The tailgate of a small load bed is a hollow box. Its outer skin, top rail and end plates exist; the inner wall, facing the load, is yours.

All sizes are from the hinge line, "forward" being toward the bed. The end plates stand 1,044 mm apart. From each, a hinge boss 16 mm across reaches 10 mm inward, centred on the hinge line. The top rail's underside is 282 mm up and reaches 14 mm forward. At the bottom, the skin has a level flange whose upper face is 15.8 mm below the hinge line and which ends right under it. The bed's edge is 17 mm forward, and the gate must swing down through 90° without striking it on the way; only at the end does the skin's underside meet it. When the bed is tipped, up to 1.4 kN of gear leans on the wall, spread over it. One per vehicle, five a year.

A wall that went straight down and turned a square corner would have that corner about 19 mm from the hinge line, and it would strike the bed's edge at 17 mm as the gate opens. So the wall stands 11 mm forward and is bent back 4 mm below the hinge line, into a slope that leans 50° from upright. Its foot lands on the skin's flange 3 mm behind the line, 16 mm from the axis, and passes. The hinge bosses set the height of the bend. With the same foot and the bend 2 mm higher, the slope would lean 45°, and its inner face would run 7.95 mm from the axis and cut 0.05 mm into them. Here it runs 8.95 mm from the axis and clears the bosses by 0.9 mm.

That takes one bend in 1.2 mm DC01, a mild sheet that folds cleanly and welds easily to skin, rail and ends. The upper edge butts against the rail's underside. Once welded, the gate is a closed box and resists twist far better than skin alone. A full load will bow the wall by some millimetres between its edges; I accept that rather than lift a heavier gate.

The model, in build123d:

```python
"""Gate liner."""

from math import acos, sin, tan
from build123d import *

GATE_X, GATE_TOP = 522, 312
HOME = Location()


def spot(axis, u, v, w):
    """The point at w along the axis, and at u, v on the two other axes in the order x, y, z."""
    return Vector({"x": (w, u, v), "y": (u, w, v), "z": (u, v, w)}[axis])


def rounded(points, radii, closed=True):
    """Straight lines through the points, with an arc of the given radius in each corner."""
    stops = []
    for k, (p, r) in enumerate(zip(points, radii)):
        if not r or not closed and k in (0, len(points) - 1):
            stops.append((p, None, p))
            continue
        a, b = (points[k - 1] - p).normalized(), (points[(k + 1) % len(points)] - p).normalized()
        half = acos(a.dot(b)) / 2
        stops.append((p + a * (r / tan(half)), p + (a + b).normalized() * (r / sin(half) - r), p + b * (r / tan(half))))
    edges = []
    for k, (start, middle, end) in enumerate(stops):
        if middle is not None:
            edges.append(Edge.make_three_point_arc(start, middle, end))
        following = stops[(k + 1) % len(stops)][0]
        if (closed or k < len(stops) - 1) and (following - end).length > 1e-6:
            edges.append(Edge.make_line(end, following))
    return Wire(edges)


def sketch(axis, w, corners, r=0):
    """A face across the axis at w; a corner is (u, v), or (u, v, its own radius)."""
    return Face(rounded([spot(axis, c[0], c[1], w) for c in corners], [c[2] if len(c) > 2 else r for c in corners]))


def pad(axis, start, end, corners, r=0, mode=Mode.ADD, at=HOME):
    way = (at * Pos(spot(axis, 0, 0, end - start))).position - at.position
    extrude(at * sketch(axis, start, corners, r), way.length, way.normalized(), mode=mode)


def fold(axis, start, end, line, t, r):
    """Bent sheet: the line is one of its faces, the metal lies to its left, r is the inner radius."""
    points = [Vector(u, v) for u, v in line]
    lefts = [Vector(a.Y - b.Y, b.X - a.X).normalized() for a, b in zip(points, points[1:])]
    near, far = [], []
    for k, p in enumerate(points):
        a, b = lefts[max(k - 1, 0)], lefts[min(k, len(lefts) - 1)]
        q, turn = p + (a + b) * (t / (1 + a.dot(b))), a.cross(b).Z
        near.append((p.X, p.Y, (r + t * (turn > 0)) * (a is not b)))
        far.append((q.X, q.Y, (r + t * (turn < 0)) * (a is not b)))
    pad(axis, start, end, near + far[::-1])


with BuildPart() as part:
    fold("x", -GATE_X, GATE_X, [(-3, -15.8), (11, -4), (11, GATE_TOP - 30)], 1.2, 2)  # the slope clears the hinge bosses by 0.9

result = part.part
```
